Datum: motor axis on the ground; x outward along the arm, z up, mm.
- Job: join one motor of a quadcopter to its body, and stand on the ground. The same part must fit all four corners.
- Motor: 26.8 across, seated at z = 23, leaning 3° inward. Four M3 holes in a cross, on 16 and 19 circles, tapped 3 deep; a shaft clip needs 8 clear at the centre.
- Body: floor's top face at z = 13.5, roof's underside at 43. M2.5 screws enter from both at x = -88, y = ±6.
- Floor and the sheet under it, 3.1 together, have 3 mm holes at x = -79, y = ±6.4.
- Speed controller, 25 x 14 x 7, rides in the propeller's air; its three leads enter the body, three more reach the motor.
- Loads: 5 N lift; 50 N knock at the motor.
- Grass, tarmac; 120,000 a year.

At 120,000 a year, a moulding in PA6-GF30 can be beam, foot and controller housing at once. Its root is symmetric, so one mould serves every corner.

Two 1.9 mm walls, tied by ribs and a 1.6 mm floor, run from a root that fills the 29.5 mm between floor and roof. Each ends in its own foot. The full 50 N across the arm bends each wall, 2.4 x 14 mm just inboard of the seat: 25 N x 7.5 mm / 13.4 mm³ = 14 MPa.

Cells open upward and a channel opens downward, so two mould halves suffice, with 0.75° of draft on the walls. The channel, at least 15 mm wide, takes the controller, and a gate between the root's posts passes its leads.

The posts have 3.5 mm seats for threaded inserts at both ends. Two 2.95 mm pegs locate the arm. The motor's hole cross is turned 40°, which puts all four screw heads between the feet.

CAD program (FreeCAD, mm):

```python
"""Arm."""

import math
import FreeCAD as App
import Part
from FreeCAD import Vector

SEAT_Z = 23
CANT = 3  # motors lean inward along their arms
FLOOR_Z = 13.5
ROOF_Z = 43
LEAD_IN = 0.3
DRAFT = 0.75
ARM_HALF, ARM_ROOT, ROOT_CHAMFER = 11.4, -92, 2.5
FLARE = 1  # the walls spread toward the feet, which clear the heads of the motor's screws
ROOT_PAD_END, ROOT_PAD_T, PAD_CHAMFER = -82, 2.5, 1
ROOT_ROOF_SLOPE = 40  # the root's core falls away under the pad's edge, and leaves a full wall
PEG_X = -79
PEG_Y = 6.4
PEG_D = 2.95
PEG_L = 2.8
PEG_BOSS = 3.6
POST_X, POST_Y, POST_R = -88, 6, 3.6
INSERT_D, INSERT_L, POST_CORE = 3.5, 4, 2.8
ARM_TOP = [(ROOT_PAD_END + 0.2, 40.4), (-71, 35.8), (-58, 31.2), (-55, 32.8), (-53, 32.6), (-40, 28.4), (-33, 25.2), (-29, 25), (-26, 25.6)]
ARM_BOTTOM = [(5.8, 18), (2.1, 0.7), (1.2, 0), (-1.6, 0), (-2.5, 0.7), (-6.3, 7.3), (-32, 12), (-40, FLOOR_Z)]
WALL_FOOT, WALL_END = -13, 6.8  # where the walls' top edges meet and leave the seat
FACETS = [  # outline, depth of its rim, depth of its floor, width of its bevel
    ([(-89, 2), (-23, 2), (-62, 33.5), (-89, 20)], 0, 1.1, 2.2),
    ([(-86, 8), (-48, 8), (-66, 26.5), (-86, 16)], 1.1, 1.8, 1.6),
    ([(-60, -4), (14, -4), (14, 21.5), (-4, 21.5), (-60, 2)], 0, 0.8, 2.8),
    ([(-38, -3), (10, -3), (10, 16), (2, 16), (-38, 2.5)], 0.8, 1.1, 2)]
CHEVRONS = FACETS[:2]  # the walls are folded here: these show inside too
ARM_WALL, RIB_T, RIBS = 1.9, 1.6, (-54, -26)
WEB_Z, WEB_T, CHANNEL_HALF = 16.4, 1.6, 7.7  # floor of the arm, over the speed controller
CELL_END, SHUT_OFF = -15.4, 4  # the outer cell's end leans beyond its draft, since the mould's halves shut on it
WIRE_GATE_Z, GATE_LEAD_IN = 19, 0.5  # opening between the posts
SEAT_D, SEAT_UNDER_D, SEAT_T, SEAT_RIM, SEAT_GRIP, SEAT_RELIEF = 28, 26.4, 4, 1.2, 3, 8
MOUNT_TURN = 40  # the motor's 16 x 19 cross, turned so that all four heads lie between the feet
MOTOR_HOLES = [(d / 2 * math.cos(math.radians(MOUNT_TURN + 90 * k)), d / 2 * math.sin(math.radians(MOUNT_TURN + 90 * k))) for k, d in enumerate((19, 16, 19, 16))]
MOTOR_HOLE_D, HEAD_POCKET = 3.5, (6, 5.8)


def tan(degrees):
    return math.tan(math.radians(degrees))


def around(corners):
    return zip(corners[-1:] + corners, corners, corners[1:] + corners[:1])


def sense(corners):
    """1 if the corners run anticlockwise, else -1."""
    return math.copysign(1, sum(a[0] * b[1] - b[0] * a[1] for _, a, b in around(corners)))


def turns(corners):
    """Start, middle and end of the arc at each corner."""
    arcs = []
    for before, (x, y, radius), after in around(corners):
        tip = Vector(x, y, 0)
        a = (Vector(before[0], before[1], 0) - tip).normalize()
        b = (Vector(after[0], after[1], 0) - tip).normalize()
        half = a.getAngle(b) / 2
        reach = radius / math.tan(half)
        arcs.append((tip + a * reach, tip + (a + b).normalize() * (radius / math.sin(half) - radius), tip + b * reach))
    return arcs


def rounded(corners):
    """The wire around a list of corners (x, y, radius)."""
    edges = []
    for (_, one, two), corner in zip(around(turns(corners)), corners):
        if corner[2]:
            edges.append(Part.Arc(*one).toShape())
        edges.append(Part.LineSegment(one[2], two[0]).toShape())
    return Part.Wire(edges)


def grown(corners, by):
    """The same outline, moved outward all round."""
    moved, hand = [], sense(corners)
    for before, (x, y, radius), after in around(corners):
        a = Vector(x - before[0], y - before[1], 0).normalize()
        b = Vector(after[0] - x, after[1] - y, 0).normalize()
        out = Vector(a.y + b.y, -a.x - b.x, 0) * (hand * by / (1 + a.dot(b)))
        moved.append((x + out.x, y + out.y, radius and radius + by * math.copysign(1, a.cross(b).z * hand)))
    return moved


def drafted(corners, z0, z1, lean, far=None):
    """A prism on a plan at z0 that grows by lean degrees on its way to z1, where it may have another plan, far."""
    plans = (corners, z0), (grown(far or corners, abs(z1 - z0) * tan(lean)), z1)
    return Part.makeLoft([rounded(plan).translated(Vector(0, 0, z)) for plan, z in plans], True, True)


SEAT = App.Placement(Vector(0, 0, SEAT_Z), App.Rotation(Vector(0, 1, 0), -CANT))
POSTS = [(POST_X, y) for y in (-POST_Y, POST_Y)]
PEGS = [(PEG_X, y) for y in (-PEG_Y, PEG_Y)]


def seat_level(x):
    return SEAT_Z + x * tan(CANT)


def arm_ridge():
    """The arm's top edge from root to tip, which is also the mould's parting line."""
    return [(ARM_ROOT - 1, ROOF_Z), (ROOT_PAD_END, ROOF_Z), *ARM_TOP, (WALL_FOOT, seat_level(WALL_FOOT)), (WALL_END, seat_level(WALL_END))]


def across(half):
    """A plan that is symmetric about the arm's axis, from its +y half."""
    return half + [(x, -y, r) for x, y, r in reversed(half)]


def flared(half):
    """The same, spreading with the walls."""
    return across([(x, y + (x - ARM_ROOT) * tan(FLARE), r) for x, y, r in half])


def facet(outline, rim, floor, bevel, side):
    """A shallow bevelled recess in one of the arm's walls."""
    def edge(inset, depth):
        corners = grown([(x, z, 0) for x, z in outline], -inset)
        points = [Vector(x, side * (ARM_HALF + (x - ARM_ROOT) * tan(FLARE) - (ROOF_Z - z) * tan(DRAFT) - depth), z) for x, z, _ in corners]
        return Part.makePolygon(points + points[:1])
    return Part.makeLoft([edge(0, rim), edge(bevel, floor)], True, True)


def arm_upper_rooms():
    """The three cells between the walls and the posts' upper holes, all open upward."""
    low = WEB_Z + WEB_T
    half = ARM_HALF - ARM_WALL - (ROOF_Z - low) * tan(DRAFT)
    inner = [(ROOT_PAD_END + 2.8, half, 1), (RIBS[0] - RIB_T / 2 - 0.2, half, 1)]
    middle = [(RIBS[0] + RIB_T / 2 + 0.2, half, 1), (RIBS[1] - RIB_T / 2, half, 1)]
    outer, mouth = ([(RIBS[1] + RIB_T / 2, half - 0.5, 1), (CELL_END + rise * tan(SHUT_OFF), half - 0.5, 1)] for rise in (0, ROOF_Z + 1 - low))
    cells = [drafted(flared(cell), low, ROOF_Z + 1, DRAFT, flared(top)) for cell, top in ((inner, inner), (middle, middle), (outer, mouth))]
    for outline, rim, floor, bevel in CHEVRONS:
        cells = [cell.cut([facet(outline, rim + ARM_WALL - 0.1, floor + ARM_WALL, bevel, side) for side in (-1, 1)]) for cell in cells]
    return cells + [post_hole(x, y, ROOF_Z, -1) for x, y in POSTS]


def post_hole(x, y, z, way):
    """An insert's seat, and the core that runs on from it to the middle of the post."""
    depth, core = INSERT_L + 1, (ROOF_Z - FLOOR_Z) / 2
    start, along = Vector(x, y, z), Vector(0, 0, way)
    mouth = Part.makeCone(INSERT_D / 2 + LEAD_IN, INSERT_D / 2, LEAD_IN, start, along)
    return Part.makeCylinder(INSERT_D / 2, depth, start, along).fuse([mouth, Part.makeCone(POST_CORE / 2 + 0.15, POST_CORE / 2, core - depth, start + along * depth, along)])


def slot(x, y, z, length, width):
    """The outline of a slot along x, centred on a point."""
    r, s = width / 2, (length - width) / 2
    a, b = Vector(x + s, y - r, z), Vector(x + s, y + r, z)
    c, d = Vector(x - s, y + r, z), Vector(x - s, y - r, z)
    return Part.Wire([
        Part.Arc(a, Vector(x + s + r, y, z), b).toShape(),
        Part.LineSegment(b, c).toShape(),
        Part.Arc(c, Vector(x - s - r, y, z), d).toShape(),
        Part.LineSegment(d, a).toShape()])


gate = POST_Y - POST_R

# two walls with a foot each, drawn as one drafted beam
profile = [Vector(x, -ARM_HALF - 1, z) for x, z in arm_ridge() + ARM_BOTTOM + [(ARM_ROOT - 1, FLOOR_Z)]]
arm = Part.Face(Part.makePolygon(profile + profile[:1])).extrude(Vector(0, 2 * (ARM_HALF + 1), 0))
plan = [(ARM_ROOT, ARM_HALF - PAD_CHAMFER, 0), (ARM_ROOT + PAD_CHAMFER, ARM_HALF, 0), (WALL_END + 2, ARM_HALF, 0)]
arm = arm.common(drafted(flared(plan), ROOF_Z, -1, -DRAFT))
corner = [(ARM_ROOT - 1, ARM_HALF - ROOT_CHAMFER - 1, 0), (ARM_ROOT + ROOT_CHAMFER + 1, ARM_HALF + 1, 0), (ARM_ROOT - 1, ARM_HALF + 1, 0)]
for side in (-1, 1):
    arm = arm.cut(drafted([(x, side * y, r) for x, y, r in corner], ROOF_Z - ROOT_PAD_T, FLOOR_Z - 1, DRAFT))
    for recess in FACETS:
        arm = arm.cut(facet(*recess, side))

# the channel underneath, and the way up for the motor's leads
arm = arm.cut(drafted(flared([(ROOT_PAD_END + 0.5, CHANNEL_HALF, 0), (SEAT_D, CHANNEL_HALF, 0)]), WEB_Z, -1, DRAFT))
arm = arm.cut(drafted(flared([(RIBS[1] + RIB_T / 2, CHANNEL_HALF - 0.1, 0), (SEAT_D, CHANNEL_HALF - 0.1, 0)]), SEAT_Z + 1, WEB_Z - 1, DRAFT))

# the root: its core, the wires' gate with a lead-in, and the pegs
root = [(ARM_ROOT + ARM_WALL, gate, 0.6), (POST_X + POST_R, gate, 2), (POST_X + POST_R, CHANNEL_HALF - 0.15, 0.6), (ROOT_PAD_END + 0.8, CHANNEL_HALF - 0.15, 0)]
roof = Part.makeBox(40, 40, 20, Vector(-20, -20, 0))
roof.Placement = App.Placement(Vector(POST_X + POST_R - 0.3, 0, ROOF_Z - ROOT_PAD_T), App.Rotation(Vector(0, 1, 0), ROOT_ROOF_SLOPE))
arm = arm.cut(drafted(across(root), ROOF_Z - ROOT_PAD_T, FLOOR_Z - 1, 0.6).cut(roof))
arm = arm.cut(drafted(across([(ARM_ROOT - 1, gate + 0.1, 0), (POST_X, gate + 0.1, 0)]), WIRE_GATE_Z, FLOOR_Z - 1, DRAFT))
arm = arm.cut(drafted(across([(ARM_ROOT - 1, gate, 0), (ROOT_PAD_END - 1, gate, 0)]), FLOOR_Z + GATE_LEAD_IN / tan(20) + 1, FLOOR_Z - 1, 20))
for x, y in PEGS:
    boss = Part.makeCylinder(PEG_BOSS / 2, WEB_Z - FLOOR_Z, Vector(x, y, FLOOR_Z))
    peg = Part.makeCylinder(PEG_D / 2, PEG_L, Vector(x, y, FLOOR_Z - PEG_L))
    peg = peg.makeChamfer(0.5, [edge for edge in peg.Edges if edge.BoundBox.ZMax < FLOOR_Z - PEG_L + 0.1])
    arm = arm.fuse([boss, peg])
for room in arm_upper_rooms():
    arm = arm.cut(room)
for x, y in POSTS:
    arm = arm.cut(post_hole(x, y, FLOOR_Z, 1))

# motor seat
seat = Part.makeCone(SEAT_UNDER_D / 2, SEAT_D / 2 - 0.1, SEAT_T - SEAT_RIM, Vector(0, 0, -SEAT_T))
seat = seat.fuse(Part.makeCone(SEAT_D / 2 - 0.1, SEAT_D / 2, SEAT_RIM, Vector(0, 0, -SEAT_RIM)))
arm = arm.fuse(seat.transformed(SEAT.toMatrix()))
arm = arm.cut(Part.makeCone(SEAT_RELIEF / 2 + 0.1, SEAT_RELIEF / 2, SEAT_T + 2, Vector(0, 0, SEAT_Z + 1 - SEAT_T - 2)))
for x, y in MOTOR_HOLES:
    shift = SEAT_GRIP * tan(CANT)
    length = SEAT_GRIP + 3
    arm = arm.cut(Part.makeCylinder(MOTOR_HOLE_D / 2, length, Vector(x + shift / 2, y, SEAT_Z - SEAT_GRIP / 2 - length / 2)))
    pocket = Part.makeLoft([
        slot(x, y, -SEAT_GRIP, *HEAD_POCKET),
        slot(x, y, -SEAT_T - 0.1, HEAD_POCKET[0] + 0.2, HEAD_POCKET[1] + 0.05)], True, True)
    arm = arm.cut(pocket.transformed(SEAT.toMatrix()))

result = arm.removeSplitter()
Part.show(result)
```
